A moulded ABS door on a kitchen dispenser needs a wipe-clean cover for its upper front, matching brushed-steel appliances and free to expand differently from the door between 5 and 40 °C. Take the upper edge of the door's slider slot, as the cover lines it, at the front plane, as datum: the door's bare lip lies 0.5 mm above it, the surface is an arc of 34 mm radius centred 34 mm back and 13.8 mm down, running into a nearly flat roof, and the cover has a recess 360.8 mm long and 0.5 mm deep. The door's lip along the slot and the roof's rear edge each have four notches 12.6 mm wide at 115 mm pitch, whose floors lie 8.2 and 40.5 mm back; 100,000 covers are needed a year.

Real brushed steel gives the match, and at 0.4 mm it lies within the 0.5 mm recess. I use stainless 430 coil, punched and then roll-formed, which suits one constant section 360 mm long and keeps the grain lengthwise.

The section follows the 34 mm arc, runs straight for 1.1 mm and folds back into the slot. The fold has a 0.8 mm outside radius, so its inside radius equals the thickness.

Glue would fight the expansion: ABS outgrows steel by about 70 millionths per degree, or 0.5 mm over 360 mm and 20 °C. Four tongues on each edge are clinched behind the door instead. They are 11 mm wide in 12.6 mm notches, so they slide 0.8 mm either way, and the recess leaves 0.4 mm at each end for the 0.25 mm needed.

The model, in OpenSCAD:

```openscad
/*
Top skin, drawn with its tongues clinched on the door.

Origin: middle of its length, on the arc's centre, 34 mm behind and 13.8 mm below the brief's datum; y runs back, z up.
*/

$fn = 96;

HEIGHT = 160;
DEPTH = 70;
CORNER = 34;
DRAFT = 0.5;
SLOPE = tan(DRAFT);
ARC_Y = CORNER - DEPTH;  // the front arc's centre, from the dispenser's back
FILM_SLOT = 136.5;
SLOT_H = 6;
BAR_DEPTH = 9;
SKIN_L = 360;
TOP_SKIN_END = -29.5;
SKIN = 0.4;
BEND_R = 0.8;
TOP_LEAN = 28;
// on each clinched edge
TONGUES = 4;
TONGUE_PITCH = 115;
TONGUE_W = 11;
// a tongue's length to its bend and beyond, and the depth of its notch in the door's lip
TONGUE_L = 2.2;
CLINCH = 2.8;
NOTCH = 0.8;
OVER = SKIN + 0.05;
TOP_ARC = HEIGHT + ARC_Y * SLOPE - CORNER;
BEND_STEPS = 48;  // facets in each bend
eps = 0.01;

// The point at height z on the corner's tangent that touches it so many degrees above the front.
function on_tangent(angle, z) = [(z * sin(angle) - CORNER) / cos(angle), z];

// Where the corner's tangents at two angles cross.
function knee(a, b) =
    let (reach = CORNER / cos((b - a) / 2), middle = (a + b) / 2)
    [-reach * cos(middle), reach * sin(middle)];

function curved_section(z, angle, flange, end) = [
    [flange - ARC_Y, z],
    on_tangent(angle, z),
    knee(angle, 90 - DRAFT),
    [end - ARC_Y, CORNER + (end - ARC_Y) * SLOPE]
];

SLOT_CLINCH = BAR_DEPTH - NOTCH + OVER;
TOP_SKIN = curved_section(FILM_SLOT + SLOT_H / 2 - TOP_ARC, TOP_LEAN, SLOT_CLINCH - DEPTH, TOP_SKIN_END + OVER);

// Each clinched edge, and the way its tongues point
ends = [[TOP_SKIN[0], 1], [TOP_SKIN[3], -1]];
corners = [
    ends[0][0] + [0, CLINCH],
    each TOP_SKIN,
    ends[1][0] - [0, CLINCH]
];
radii = [BEND_R, BEND_R, CORNER, BEND_R];

along = [
    for (i = [0 : len(corners) - 2])
        (corners[i + 1] - corners[i]) / norm(corners[i + 1] - corners[i])
];

function inward(d) = [d[1], -d[0]];

// The bend at corner i, on the face that lies inset from the outer one
function bend(i, inset) =
    let (
        d = along[i - 1],
        r = radii[i - 1],
        heading = atan2(d[1], d[0]),
        turn = acos(d * along[i]),
        centre = corners[i] - d * r * tan(turn / 2) + inward(d) * r
    )
    [
        for (k = [0 : BEND_STEPS])
            let (a = heading - turn * k / BEND_STEPS)
            centre + (r - inset) * [-sin(a), cos(a)]
    ];

function face(inset) = [
    corners[0] + inward(along[0]) * inset,
    for (i = [1 : len(radii)]) each bend(i, inset),
    corners[len(corners) - 1] + inward(along[len(along) - 1]) * inset
];

// The straight runs between the bends, on the outer face and back along the inner one
module profile() {
    outer = face(0);
    inner = face(SKIN);
    polygon(concat(outer, [for (i = [len(inner) - 1 : -1 : 0]) inner[i]]));
}

module gaps() {
    linear_extrude(SKIN + CLINCH + eps)
        difference() {
            square([SKIN_L + 2 * eps, 2 * TONGUE_L], center = true);
            for (i = [0 : TONGUES - 1])
                translate([(i - (TONGUES - 1) / 2) * TONGUE_PITCH, 0])
                    square([TONGUE_W, 2 * TONGUE_L + 2 * eps], center = true);
        }
}

difference() {
    rotate([90, 0, 90])
        linear_extrude(SKIN_L, center = true)
            profile();

    // Clear each clinched edge between its tongues
    for (end = ends) {
        way = end[1];
        translate([0, end[0][0], end[0][1] - way * SKIN])
            rotate([way > 0 ? 0 : 180, 0, 0])
                gaps();
    }
}
```
